- Removable left side cover of a robot's equipment cabinet, taken off by one person.
- Datum: lower rear corner of the cover; u forward, v up.
- Opening: 307 mm high between skirt and deck. The front edge follows a strip that leans back 5°, from u = 673 at the bottom; the strip comes off first.
- Posts behind have keyholes. M4 clinch studs with hooking buttons rest at u = 8, v = 44 and 260; u = 647, v = 44; u = 628, v = 260. The cover slides 12 mm forward to release.
- Side laser at u = 107, v = 152.5: two M4 screws 32 mm apart, three 2.9 mm screws on a 42 mm radius for its hood, and a cable.
- Snap-in grip, 33 x 93 mm body, at u = 595, v = 155.5.
- Two 25 mm stiffening tubes are bonded behind, at v = 92.5 and 216.5.
- Leaning hands: 100 N.
- 100 a year.

One person unhooks this cover, so weight matters. In 2 mm aluminium 5052 it weighs about 1.1 kg; in steel of the same thickness it would be 3.1 kg. The bonded tubes carry the push of a hand, so the sheet need not be thicker.

It is a flat laser-cut blank, 306 mm high, 673 mm long at the bottom and 646 mm at the top, with the front edge parallel to the leaning strip. Leaving out folded edges lets it slide forward without catching on the posts.

Four 4 mm holes are reamed for the clinch studs, so no screw heads show. The laser gets two 4.5 mm holes, its hood three of 3.4 mm, and the cable one of 16 mm. The grip's 33 x 93 mm cut-out fits between the two tubes. Powder coat covers the sheet except where the tubes are bonded.

CAD program (CadQuery, mm):

```python
"""Plain side panel, for the robot's left side. X is forward and Y up; the cover's lower rear corner, the brief's datum, lies at X = 18, Y = 0.5.
The outline is worked out on the right wall and the blank is turned over for the left, so Z = 0 is its inner face, with studs and tubes, and Z = -2 the face that shows."""

import math
import cadquery as cq

CLEARANCE = {3: 3.4, 4: 4.5, 5: 5.5, 6: 6.6, 8: 9}
REAR_CORNER, FRONT_CORNER = -372, 369  # outline at the top of the skirts
LEAN = 5
SKIRT_TOP = 385
DECK_TOP = 700
SKIN = 1.5
PANEL = 2
DECK = 8
SEAM = 0.5
REAR_STRIP, FRONT_STRIP = (18, 16), (50, 66)  # how far the dark corners show along the side and along the corner face
DECK_Z, PLATE_Z = DECK_TOP - DECK, SKIRT_TOP - SKIN
PANEL_STUD_Z = [(PLATE_Z + DECK_Z) / 2 + 108 * k for k in (-1, 1)]
PANEL_STUD_IN = (8, -22)
POD_AT = (-247, 538)
POD_SCREW_R = 42
SIDE_LASER_SCREWS = 32
GRIP_AT = (241, 541)
GRIP_CUT = (33, 93)


def leaning(z):
    """How far the front stands ahead of its place at the top of the skirts."""
    return (SKIRT_TOP - z) * math.tan(math.radians(LEAN))


def flat(x, z):
    """A point of the side wall, from its rear corner at the top of the skirts."""
    return x - REAR_CORNER, z - SKIRT_TOP


def rear_point(along, z):
    return flat(REAR_CORNER + along, z)


def front_point(along, z):
    return flat(FRONT_CORNER + leaning(z) + along, z)


def side_ring(at, r, count, start=90):
    angles = [math.radians(start + 360 * k / count) for k in range(count)]
    return [flat(at[0] + r * math.cos(a), at[1] + r * math.sin(a)) for a in angles]


PANEL_Z = (SKIRT_TOP + SEAM, DECK_Z - SEAM)
SIDE_STUD_AT = [rear_point(REAR_STRIP[0] + PANEL_STUD_IN[0], z) for z in PANEL_STUD_Z] + [
    front_point(-FRONT_STRIP[0] + PANEL_STUD_IN[1], z) for z in PANEL_STUD_Z
]
PANEL_OUTLINE = [
    rear_point(REAR_STRIP[0], PANEL_Z[0]),
    front_point(-FRONT_STRIP[0], PANEL_Z[0]),
    front_point(-FRONT_STRIP[0], PANEL_Z[1]),
    rear_point(REAR_STRIP[0], PANEL_Z[1]),
]
POD_SCREW_AT = side_ring(POD_AT, POD_SCREW_R, 3)
SIDE_LASER_SCREW_AT = side_ring(POD_AT, SIDE_LASER_SCREWS / 2, 2, 0)

grip = (
    cq.Workplane("XY", origin=(*flat(*GRIP_AT), 0))
    .rect(*GRIP_CUT)
    .extrude(-PANEL)
    .edges("|Z")
    .fillet(10)
)

panel = (
    cq.Workplane("XY")
    .polyline(PANEL_OUTLINE)
    .close()
    .extrude(-PANEL)
    .pushPoints(SIDE_STUD_AT)
    .hole(4)  # pressed-in studs
    .pushPoints(POD_SCREW_AT)
    .hole(CLEARANCE[3])
    .pushPoints(SIDE_LASER_SCREW_AT)
    .hole(CLEARANCE[4])
    .pushPoints([flat(*POD_AT)])
    .hole(16)
    .cut(grip)
)

result = panel
```
